An instrument's 20 W lamp has a dimmer that must be shut in metal, because sensitive measurements are made nearby. Design the box without its lid; 60 a year. Datum: the middle of its underside, on the instrument's base; x right, y rear.

- Base: M4 threads at (-24, 12) and (34, -12). Their screws also hold earth rings.
- Board: 72 x 36 mm, centred at (-14, -14), on 3 mm spacers, with M3 screws at ±32.5 and ±14.5 from its centre.
- Rear side, 16 mm up: the lamp lead's grommet at x -44, and M8 sockets at x -18 and 36. All need 8 mm holes.
- Right side, 16 mm up: a potentiometer at y -7, body 16.5 mm across, thread M7 and 7 mm long with a 2 mm nut; a switch M6 at y 14.
- A flat lid is screwed on.

A column stands 71 mm to the left, and a shaft passes 54 mm above the base.

The box is a tray of 120 x 76 x 28 mm, hollowed from solid aluminium. Folded sheet would need inserts for every thread and leave gaps at its corners; a milled tray closes round the dimmer and takes the threads directly.

Floor and walls are 4 mm. The floor then holds the M3 threads of the board. On the right, the potentiometer's 7 mm thread passes the wall and still takes its 2 mm nut.

The pocket's corners have a radius of 8.5 mm. They leave enough metal for the lid's M3 threads, with 2 mm between thread and pocket, so no bosses are needed. The board's corners still clear them.

Both M4 holes to the base lie beside the board, so the screws and their earth rings can be reached with the board in place. At 28 mm the walls clear the potentiometer's body below and above. The holes of sockets and controls are drilled in a jig.

The model, in OpenSCAD:

```openscad
// Supply box.

$fn = 96;
eps = 0.01;

M3 = 3;
M3_PITCH = 0.5;
M4_CLEAR = 4.5;

BOX = [120, 76, 28];
BOX_WALL = 4;
BOX_FLOOR = 4;
BOX_SCREWS = [[-24, 12], [34, -12]];
BOX_LID_SCREWS = [for (x = [-56, 56], y = [-34, 34]) [x, y]];
BOARD_AT = [-14, -14];
BOARD_HOLES = [for (x = [-32.5, 32.5], y = [-14.5, 14.5]) [x, y]];
SOCKET_Z = 16;
LAMP_ENTRY = -44;
JACK_X = -18;
EARTH_SOCKET = 36;
DIMMER_Y = -7;
SWITCH_Y = 14;

UP = [0, 0, 0];
DOWN = [180, 0, 0];
LEFT = [0, -90, 0];
FRONT = [90, 0, 0];

length = BOX[0];
width = BOX[1];
height = BOX[2];

// A centred block with rounded upright edges.
module rounded(size, radius) {
    linear_extrude(size[2])
        offset(r = radius)
            square([size[0] - 2 * radius, size[1] - 2 * radius], center = true);
}

// Holes that enter at the points and run that way.
module drilled(points, way, d, depth) {
    for (p = points)
        translate(p)
            rotate(way)
                translate([0, 0, -eps])
                    cylinder(d = d, h = depth + eps);
}

function at_z(z, points) = [for (p = points) [p[0], p[1], z]];
function shifted(points, by) = [for (p = points) p + by];

difference() {
    rounded(BOX, 2);

    translate([0, 0, BOX_FLOOR])
        rounded([length - 2 * BOX_WALL, width - 2 * BOX_WALL, height - BOX_FLOOR + eps], 8.5);

    drilled(at_z(0, BOX_SCREWS), UP, M4_CLEAR, BOX_FLOOR + eps);
    drilled(at_z(0, shifted(BOARD_HOLES, BOARD_AT)), UP, M3, BOX_FLOOR + eps);

    // Lid threads, with the tapping drill running on below
    drilled(at_z(height, BOX_LID_SCREWS), DOWN, M3, 6);
    drilled(at_z(height, BOX_LID_SCREWS), DOWN, M3 - M3_PITCH, 6 + 2 * M3_PITCH);

    drilled([for (x = [LAMP_ENTRY, JACK_X, EARTH_SOCKET]) [x, width / 2, SOCKET_Z]], FRONT, 8, BOX_WALL + 1);
    drilled([[length / 2, DIMMER_Y, SOCKET_Z]], LEFT, 7.2, BOX_WALL + eps);
    drilled([[length / 2, SWITCH_Y, SOCKET_Z]], LEFT, 6.2, BOX_WALL + eps);
}
```
